A rubber wiper at the end of a linear carriage needs a stiff backing, so that two screws can hold it flat and its lip stays true to the rail. Design that backing; the rubber will be moulded over it.

From the rail's middle (y) and the carriage's underside (z), in mm:
- It lies on a plastic end cap 42.4 wide and 23.3 high.
- Two locating pips on the cap, 2.0 in diameter and 0.45 high, at (±15.5, 8). They must not touch the rubber.
- M2.5 screws at (±11.2, 19.2), tightened to 0.15 Nm, with 4.5 heads bearing on the backing.
- An M6 grease port at (0, 18.7), whose plug ends flush with the backing's outer face.
- The rail passes through: head 20 wide, top at z 11.5. The lip needs at least 2 of rubber round it.
- The rubber should also wrap the outer edge, except above the port, where a strip 8.4 wide is left bare up to the top.
- The area round the port stays exposed to coolant.
- 200,000 a year.

The screws pull lightly, so 0.5 sheet is stiff enough, and it just covers the 0.45 pips. DC01 stamps cleanly at this volume. Yellow-passivated zinc protects the area left bare round the port.

The plate is an arch, 41.0 wide, from z = 0.7 to 22.6. That stays 0.7 inside the cap's outline, for a rim of rubber all round except above the port, where the zinc must cover the edge too. The opening is 26 wide with its top at z = 14, and its upper corners slope at 45° like the rail's shoulders. This leaves 2.5 to 3 between the plate and the rail's head for the lip.

The holes are 2.1 for the pips, a close fit because they centre the lip on the rail; 2.9 for the screws, which only clamp; and 6.2 for the port. The narrowest web, above the port, is 0.8, still more than the sheet's thickness. Corners are rounded to 1.

The model, in build123d:

```python
"""Seal plate."""

from build123d import *

HEAD_Z = 8
SCREW_Y = 11.2
SCREW_Z = 19.2
SCREW_CLEAR = 2.9
PIP_Y = 15.5
PIP_HOLE = 2.1
CAP_WIDTH = 42.4
CAP_HEIGHT = 23.3
PORT_Z = 18.7
PLATE_THICK = 0.5
RIM = 0.7
PORT_CLEAR = 6.2
PLATE_ARCH, PLATE_CORNER, PLATE_R = [(8.5, 14), (13, 9.5), (13, RIM)], 1.8, 1
PLATE_Y = CAP_WIDTH / 2 - RIM
PLATE_Z = CAP_HEIGHT - RIM
PLATE_OUTLINE = PLATE_ARCH + [(PLATE_Y - PLATE_CORNER, RIM), (PLATE_Y, RIM + PLATE_CORNER),
                              (PLATE_Y, PLATE_Z - PLATE_CORNER), (PLATE_Y - PLATE_CORNER, PLATE_Z)]


def mirrored(half):
    return half + [(-y, z) for y, z in reversed(half)]


def pair(y, z):
    return [(y, z), (-y, z)]


PIPS = pair(PIP_Y, HEAD_Z)
PLATE_HOLES = [(PORT_CLEAR, (0, PORT_Z)), *[(SCREW_CLEAR, at) for at in pair(SCREW_Y, SCREW_Z)], *[(PIP_HOLE, at) for at in PIPS]]


def plate_outline():
    with BuildSketch() as outline:
        Polygon(*mirrored(PLATE_OUTLINE), align=None)
        fillet(outline.vertices(), PLATE_R)
    return outline.sketch


outline = plate_outline()
with BuildPart() as plate:
    extrude(Plane.YZ * outline, amount=PLATE_THICK)
    for diameter, at in PLATE_HOLES:
        with Locations(Plane.YZ), Locations(at):
            Hole(diameter / 2)

result = plate.part
```
